A short circuit must trip a 250 A breaker at once. In each pole a U-shaped magnet yoke surrounds the conductor and pulls a plate on the trip bar; this is that plate. Heights are in mm below the trip bar's axis.
- The yoke's two pole faces are each 3 wide and 12 high, from 6 to 18 below the axis, and 20 over both. Ready to trip, the gap at their middle is 3.6.
- The plate lies flat on a moulded paddle, 10 wide, which reaches 11 below the axis and passes between the poles.
- One soft 2.5 mm rivet, 7 below the axis, holds it. The bar has a flat shoulder, 10 wide, 3 below the axis.
- It must not twist on its rivet, nor stay magnetic and stick.
- One pole alone should trip at 2,000 to 3,000 A. The bar needs an estimated 70 to 90 N·mm.
- 300,000 a year.

The plate closes the yoke's magnetic circuit, so it is soft DC01 steel, which holds little magnetism once the current stops. It is blanked flat and zinc plated, cheap enough for 300,000 a year.

Its main area is 20 x 12 mm, which covers both pole faces fully. At 2,250 A, with two gaps of 3.6 mm, the field in the gaps is about 1.26e-6 x 2,250 / 0.0072 = 0.39 T. The poles are 36 mm² each and the plate's section is 2 x 12 = 24 mm², so the plate carries about 0.6 T. That is far from saturation, and more than 2 mm of thickness would add weight to the trip bar but hardly any pull.

A single rivet would let the plate twist. A 10 mm wide neck therefore runs up past the rivet and its flat end lies against the bar's shoulder. The corners are rounded to 1 mm, and the 2.6 mm hole clears the rivet.

The actual tripping current has to be tested.

CAD program (OpenSCAD, mm):

```openscad
// Armature.

$fn = 96;

ARMATURE_T = 2;
MAGNET_W = 20;
MAGNET_Z = 28;
MAGNET_H = 12;
TRIP = [-35, 46];
TRIP_D = 6;
ARMATURE_RIVET = -7;
FILLET = 1;

// as wide as the yoke, with a neck that lies against the trip bar's shoulder
module blade() {
    difference() {
        // rounds the outer and the inner corners
        offset(r = FILLET) offset(r = -2 * FILLET) offset(delta = FILLET)
            translate([0, MAGNET_Z - TRIP.y]) {
                translate([-MAGNET_W / 2, 0])
                    square([MAGNET_W, MAGNET_H]);
                translate([-5, 0])
                    square([10, TRIP.y - TRIP_D / 2 - MAGNET_Z]);
            }
        translate([0, ARMATURE_RIVET])
            circle(r = 1.3);
    }
}

module armature() {
    translate([0, ARMATURE_T, 0])
        rotate([90, 0, 0])
            linear_extrude(height = ARMATURE_T)
                blade();
}

armature();
```
